We need the raised ribs that run along a model vehicle's hull: six on each side, and three under each overhanging floor. All eighteen should be one part, 180 a year.

- The hull is flat ABS sheet, painted after the ribs are on.
- On the sides the rows are 8.3 mm apart, and each must read as a separate rib.
- Slots 4.1 mm high, with tabs in them, break the surface on the centre lines of two rows. The ribs have to hide them.
- The shortest clear run is 506 mm, under the floors. A moving track passes 11 mm below. The run starts at the back of the bow plate, where a tooth 5 mm wide hangs 1.6 mm below the floor in line with each rib.
- Small plates, hooks and studs are later glued to the crests of the side ribs.

Ribs carry no load beyond handling. A cloth wiped along the hull from the front shouldn't catch on their ends. One person fits them by hand, against a template.

Eighteen identical ribs a vehicle should cost almost nothing each, so I rip ABS strip 5.4 mm wide from 1.6 mm sheet, draw a scraper with a 1.5 mm radius along its two outer edges, which are square as cut, and saw it to length. ABS bonds to the hull with the same cement and takes the same paint.

The width has two limits. It must cover a 4.1 mm slot, and it must leave a visible gap at 8.3 mm pitch. At 5.4 mm it laps the slot by 0.65 mm on each side and leaves 2.9 mm between ribs.

The strip is 1.6 mm high, which leaves more than 9 mm to the track under the floors. Its outer edges are rounded at 1.5 mm, and the 2.4 mm of flat left on the crest gives the fittings something to sit on.

I cut it 501 mm long, so one length suits sides and floors. The front end is sawn at a slant that rises over 2.8 mm, and a cloth slides over it. The rear end is cut square. Under the floors the rib is turned round: its square end butts against the bow plate's tooth, which is as high as the rib and covers its end but for 0.2 mm at each side, and the slant faces aft.

CAD program (OpenSCAD, mm):

```openscad
// Long rib.

$fn = 96;

RIB_W = 5.4;
RIB_H = 1.6;
RIB_END = 518;
RIB_START = 17;
RIB_BEVEL = 60;

half = (RIB_END - RIB_START) / 2;
eps = 1;

module rib_section() {
    r = RIB_H - 0.1;
    intersection() {
        offset(r = r) offset(delta = -r)
            translate([-RIB_W, -RIB_W / 2])
                square([RIB_W + RIB_H, RIB_W]);
        translate([0, -RIB_W])
            square([RIB_H + eps, 2 * RIB_W]);
    }
}

difference() {
    translate([0, 0, -half - eps])
        linear_extrude(2 * half + eps)
            rib_section();

    // bevelled lower end
    translate([0, 0, -half])
        rotate([0, -RIB_BEVEL, 0])
            translate([-2 * eps, -RIB_W / 2 - eps, -4])
                cube([8, RIB_W + 2 * eps, 4]);
}
```
